The sheet covers of a standing aid meet at right angles, and something has to join them from inside. Twelve places per machine, so 1,200 a year of one common part.

Take the inside corner of the two panels as zero. Both panels are 1 mm steel. One of them carries your part permanently. The two come apart for service: an M4 screw holds the other, 13 mm from the first panel's inner face. The thread has to be captive, as nobody can reach behind it; we stock M4 clinch nuts that need a 5.4 mm hole and are 7.9 mm across. In ten places the carrying panel is flat. In two it is the inside of a rounded nose, with a 90 mm radius; there the screw sits 13.6 mm behind the foremost point of the nose's inner face.

Machines ride in vans, so expect rattling and many openings.

A small angle does it: one leg for the fixed panel, one for the nut. It is laser cut from 2 mm DC01 and folded once, which needs no tool of its own even at 1,200 a year. Mild sheet also spot welds well to the panel.

Both legs are 20 mm long and the clip is 20 mm wide, enough for a spot weld on one and the nut on the other. The 5.4 mm hole sits 13 mm from the welded face. That keeps the nut's rim 5 mm clear of the bend and leaves 3 mm to the leg's end.

At 2 mm the leg is twice as thick as the panels, so the clinch nut has metal to grip. The inner bend radius equals the thickness.

On the 90 mm curve a flat leg 20 mm wide touches at its two side edges and stands off by 0.6 mm in its middle. That brings the hole to 13.6 mm, where the nose's screw is, so the same clip serves the nose. A spot weld in the middle would pull the 1 mm panel in and leave a flat on its outside, so these two clips are TIG tacked along both side edges instead.

The model, in FreeCAD:

```python
"""Cover clip. One leg is welded to a panel at x = 0; the other, at y = 0, takes an M4 clinch nut."""

import math

import FreeCAD as App
import Part
from FreeCAD import Vector

CLIP_T, CLIP_W, CLIP_LEG, CLIP_R, CLIP_HOLE, CLINCH_HOLE_D = 2, 20, 20, 2, 13, 5.4

z = -CLIP_W / 2
c = CLIP_R + CLIP_T  # both bend radii are centred on (c, c)


def bend(radius):
    """A quarter arc about (c, c), from the leg at x = 0 to the leg at y = 0."""
    m = c - radius * math.sqrt(0.5)
    return Part.Arc(Vector(c - radius, c, z), Vector(m, m, z), Vector(c, c - radius, z)).toShape()


def line(x1, y1, x2, y2):
    return Part.LineSegment(Vector(x1, y1, z), Vector(x2, y2, z)).toShape()


section = Part.Wire([
    line(0, CLIP_LEG, 0, c),
    bend(CLIP_R + CLIP_T),
    line(c, 0, CLIP_LEG, 0),
    line(CLIP_LEG, 0, CLIP_LEG, CLIP_T),
    line(CLIP_LEG, CLIP_T, c, CLIP_T),
    bend(CLIP_R),
    line(CLIP_T, c, CLIP_T, CLIP_LEG),
    line(CLIP_T, CLIP_LEG, 0, CLIP_LEG),
])
clip = Part.Face(section).extrude(Vector(0, 0, CLIP_W))

hole = Part.makeCylinder(CLINCH_HOLE_D / 2, CLIP_T + 2, Vector(CLIP_HOLE, -1, 0), Vector(0, 1, 0))
clip = clip.cut(hole)

result = clip
Part.show(result)
```
